Two small sensor amplifiers clip to an upright DIN rail inside a wafer aligner, and their keys are pressed from outside through a window. Please design the post that holds this rail.

Datum is the middle of the post's foot on the base plate, which is 10 mm thick and can be drilled to suit. The rail's flat back is vertical, 4 mm in front of the datum. It reaches from 12 to 52 mm above the base, and has 4.5 mm holes on its centre line at 19.5 and 44.5 mm.

Rail and amplifiers weigh under 0.1 kg. The load that counts is a finger: allow 20 N straight back on a key, 44 mm up and 33 mm to one side. The post has no other support, and the amplifiers must stay square to their window. Clean, dry air; 300 a year.

The finger does two things: it bends the post backward and twists it on its foot. For bending, a flat 16 x 8 mm bar of 6061-T6 is ample: 20 x 44 = 880 N mm on a section of 16 x 8²/6 = 171 mm³ gives 5 MPa.

The twist is 20 x 33 = 660 N mm, and a single screw would hold it by friction alone. So the foot has an M4 thread 3 mm to one side of the middle and a reamed hole for a 3 mm dowel 4.5 mm to the other. At 7.5 mm apart the dowel takes 88 N of the twist. The screw takes the other end, with its share of the push at most 20 x 37.5 / 7.5 = 100 N, and by friction, as it stands in a 4.5 mm clearance hole. Tightened to 2 N m it clamps with about 2500 N, which holds 375 N at a friction of 0.15, so the two keep the post's aim. They don't set it: the hole's 0.25 mm of play lets the post turn 2 degrees either way about the dowel, so hold it square while the screw is tightened. The bar's 16 mm width gives both holes their walls.

The post is 52 mm high, level with the rail's end. Two M4 threads for the rail go through the 8 mm thickness. Drawn bar needs only sawing, facing, drilling, reaming and tapping, then anodising.

The model, in OpenSCAD:

```openscad
// Amplifier post.

$fn = 96;
eps = 0.01;

PITCH = 0.7;  // M4
THREAD_DEPTH = 8.5;
SLIP = 0.02;
DOWEL_D = 3;
DOWEL_PROUD = 4;
BASE_T = 10;
FLAT_BAR = [16, 8];
// a flat post stands free, so a dowel beside its screw keeps its aim
FLAT_FOOT = [-3, 0];
FLAT_DOWEL = [4.5, 0];
DIN_RAIL_Z = 42;
DIN_SCREWS = [-12.5, 12.5];
AMP_POST_TOP = 62;

top = AMP_POST_TOP;
m = 4;
width = FLAT_BAR[0];
thick = FLAT_BAR[1];

// A hole down from the origin, open at the top.
module drill(d, depth) {
    translate([0, 0, -depth])
        cylinder(d = d, h = depth + eps);
}

// A blind thread, with the tap drill three pitches deeper.
module tap(m, depth = THREAD_DEPTH) {
    drill(m, depth);
    drill(m - PITCH, depth + 3 * PITCH);
}

// A blind hole for a dowel that goes in so deep.
module ream(fit = SLIP, depth = DOWEL_PROUD) {
    drill(DOWEL_D + fit, depth + 1);
    drill(DOWEL_D - 0.2, depth + 2);
}

difference() {
    translate([-width / 2, -thick / 2, 0])
        cube([width, thick, top - BASE_T]);

    translate(FLAT_FOOT) rotate([180, 0, 0]) tap(m);
    translate(FLAT_DOWEL) rotate([180, 0, 0]) ream();

    // screws of the DIN rail
    for (z = DIN_SCREWS)
        translate([0, thick / 2, DIN_RAIL_Z + z - BASE_T])
            rotate([-90, 0, 0])
                drill(m, thick + eps);
}
```
